This flange takes a wrist joint's torque, 28 N m peak, from its gear to the next link. Datum: the link's face, z = 0; the gear lies at plus z.

- Gear ring: face at z = 6.15, bore Ø36.6, eight M3 threads on Ø44 from 22.5°.
- Link: Ø74 (wrist housing) or Ø75 (tool flange), recess Ø56 × 2.5, hollow below that within Ø54. M3 × 8 bolts with Ø6.4 washers on Ø64, every 36° except 0° and 180°. At 180° a 3 mm pin stands out 2 mm; at 0° grease arrives at the face.
- Access to those bolts: only sideways, below the housing at z = 6.65, with a spanner less than 3.9 mm high, as it lies on the 0.5 mm washers.
- A sealing ring runs on a Ø73 step.
- Centre: shaft seal Ø19 × 3 from z = 4.15; pressed wire tube Ø9.55 from z = -4; rubber end bush for a Ø15 boss ending at z = -5.

Grease must reach the gear at radius 15.5. The seals bear 0.3 bar; a Ø2.5 × 6 relief valve is available. 3,000 a year.

An 8 mm bolt cannot be put in through a 4.4 mm gap. The bolts must therefore sit in the link beforehand, and the flange must pass over their heads. Eight keyholes do that: Ø7 openings lead into 3.4 mm slots. A twist of 14° moves each bolt 7.8 mm, so its washer ends 1.1 mm clear of the opening. A ninth slot takes the pin, which stops the twist.

At 1 N m each M3 bolt pulls about 1,670 N, and friction holds 8 × 1,670 × 0.15 × 0.032 = 64 N m.

The rim is 2.25 mm thick and keeps the gap free for a spanner. Spigots of Ø55.9 and Ø36.57 centre link and gear. All seats share one axis, so it is turned from 6061-T6, then milled and drilled.

A groove in the face and two Ø1.5 holes lead grease to the gear. On the far side two more holes lead to the relief valve, which opens into the gap.

CAD program (CadQuery, mm):

```python
"""Small output flange.

The origin is the joint's centre: the link's face, the brief's z = 0, lies here at z = -48.65. The gear is at plus z from there.
"""

import math
import cadquery as cq

LEAD_IN = 0.4
PILOT_PLAY = 0.03
COUPLING_PLAY = 0.1
PIN_GRIP = 0.02
CLEARANCE = 3.4
PILOT_HIGH, TUBE_BOSS_HIGH = 2, 3
GREASE_GROOVE, GREASE_SLANT, GREASE_MOUTH = 1, 10, 0.2  # the grease's way from the link's face to the gear
RELIEF_D, RELIEF_LONG, RELIEF_OVER = 2.5, 6, 1.65  # valve opposite the grease inlet, over the back of the flange's rim
GUIDE_PIN_D = 3
RING_THICK = 1
RING_STEP = 0.7

r, out = 37.5, 48.65
bolt, bolts, bolt_r, washer_d = 3, 8, 32, 6.4
pilot_r, flange_rim, twist = 28, 2.25, 14
grease_r, grease_d, grease_wide, relief_r = 15.5, 1.5, 2.5, 14
gear_long, seat, pitch_r, ring_r = 23.5, -19, 17.8, 25
ring_screw_r, ring_screws = 22, 8
nose_seal = (13, 19, 3)
tube = (10, 7.5)

flange_back = flange_rim - out
gear_face = seat - gear_long
top = gear_face + 1
nose_seal_z = top - nose_seal[2]
journal = tube[0] - 0.5
boss_r = tube[0] / 2 + 2.5
bush_seat = tube[1] + 1
boss_end = -out - PILOT_HIGH - TUBE_BOSS_HIGH
ring_hole = bolt + 0.4
# Of the places round a coupling, the grease port takes the first and the guide pin the one opposite.
bolt_angles = [a for a in (k * 360 / (bolts + 2) for k in range(bolts + 2)) if a % 180]


def polar(r, angle):
    return (r * math.cos(math.radians(angle)), r * math.sin(math.radians(angle)))


def chamfered(points):
    """A run of (r, z) points; a third number is the chamfer of that corner."""
    run = []
    for k, (r, z, *size) in enumerate(points):
        for other in (points[k - 1], points[(k + 1) % len(points)]) if size else ():
            share = size[0] / math.dist((r, z), other[:2])
            run.append((r + (other[0] - r) * share, z + (other[1] - z) * share))
        if not size:
            run.append((r, z))
    return run


def drill(start, direction, d, deep):
    """A hole's cylinder, from its start along the direction."""
    return cq.Solid.makeCylinder(d / 2, deep, cq.Vector(*start), cq.Vector(*direction))


def arc_slot(angle, wide):
    """A groove round the bolt circle, as long as the twist."""
    end, middle, half = angle + twist, angle + twist / 2, wide / 2
    inner, outer = bolt_r - half, bolt_r + half
    (x0, y0), (dx0, dy0) = polar(bolt_r, angle), polar(half, angle - 90)
    (x1, y1), (dx1, dy1) = polar(bolt_r, end), polar(half, end + 90)
    return (
        cq.Workplane("XY", origin=(0, 0, -out))
        .moveTo(*polar(inner, angle))
        .threePointArc(polar(inner, middle), polar(inner, end))
        .threePointArc((x1 + dx1, y1 + dy1), polar(outer, end))
        .threePointArc(polar(outer, middle), polar(outer, angle))
        .threePointArc((x0 + dx0, y0 + dy0), polar(inner, angle))
        .close()
        .extrude(flange_rim)
    )


pilot, spigot, bore = pilot_r - COUPLING_PLAY / 2, pitch_r + 0.5 - PILOT_PLAY / 2, journal / 2
front, seal, nose = -out - PILOT_HIGH, nose_seal[1] / 2, nose_seal[0] / 2 + 1
ledge, step = r - RING_THICK, flange_back - RING_STEP
profile = [
    (bush_seat / 2, boss_end, LEAD_IN), (boss_r, boss_end, LEAD_IN), (boss_r, front), (pilot, front, LEAD_IN), (pilot, -out),
    (r, -out, 0.3), (r, step), (ledge, step), (ledge, flange_back), (ring_r, flange_back), (ring_r, gear_face, LEAD_IN), (spigot, gear_face),
    (spigot, top, 0.3), (seal, top, LEAD_IN), (seal, nose_seal_z), (nose, nose_seal_z), (nose, nose_seal_z - 1),
    (bore, nose_seal_z - 1, LEAD_IN), (bore, boss_end + 1), (bush_seat / 2, boss_end + 1),
]
piece = cq.Workplane("XZ").polyline(chamfered(profile)).close().revolve(360, (0, 0), (0, 1))

# Bolt heads pass the wide ends, and the piece is twisted home until the guide pin meets the end of its groove.
for angle in bolt_angles:
    piece = piece.cut(arc_slot(angle, CLEARANCE))
piece = piece.cut(arc_slot(180, GUIDE_PIN_D + 0.1))
piece = piece.cut(
    cq.Workplane("XY", origin=(0, 0, -out))
    .pushPoints([polar(bolt_r, a + twist) for a in bolt_angles])
    .circle(washer_d / 2 + 0.3)
    .extrude(flange_rim)
)

piece = piece.cut(
    cq.Workplane("XY", origin=(0, 0, gear_face))
    .polarArray(ring_screw_r, 22.5, 360, ring_screws)
    .circle(ring_hole / 2)
    .extrude(-15)
)

# grease groove: the neighbour's face covers it, and its port feeds it
inner, outer = pilot_r + grease_wide / 2, bolt_r
piece = piece.cut(
    cq.Workplane("XY", origin=(0, 0, -out))
    .center((inner + outer) / 2, 0)
    .slot2D(outer - inner + grease_wide, grease_wide)
    .extrude(GREASE_GROOVE)
)

# air and spare grease leave the gear by these and the valve, into the joint's gap, before a seal feels 0.3 bar
relief_seat = (-ring_r, 0, flange_back + RELIEF_OVER)
relief_d = RELIEF_D - PIN_GRIP
piece = (
    piece
    .cut(drill(relief_seat, (1, 0, 0), round(relief_d - 0.2, 1), RELIEF_LONG + 1))
    .cut(drill(relief_seat, (1, 0, 0), relief_d, RELIEF_LONG))
    .cut(drill(relief_seat, (1, 0, 0), grease_d, ring_r - relief_r + 0.5))
    .cut(drill((-relief_r, 0, top), (0, 0, -1), grease_d, round(top - flange_back - RELIEF_OVER + 0.5, 1)))
)

# one hole slants in from the groove, the other rises from it to the wave bearing and the teeth
mouth, run = -out - GREASE_MOUTH, pilot_r - grease_r
along, rise = polar(1, GREASE_SLANT)
grease_deep = round(top - mouth - run * math.tan(math.radians(GREASE_SLANT)) + 0.5, 1)
piece = (
    piece
    .cut(drill((pilot_r + 0.5 * along, 0, mouth - 0.5 * rise), (-along, 0, rise), grease_d, run + 1))
    .cut(drill((grease_r, 0, top), (0, 0, -1), grease_d, grease_deep))
)

result = piece
```
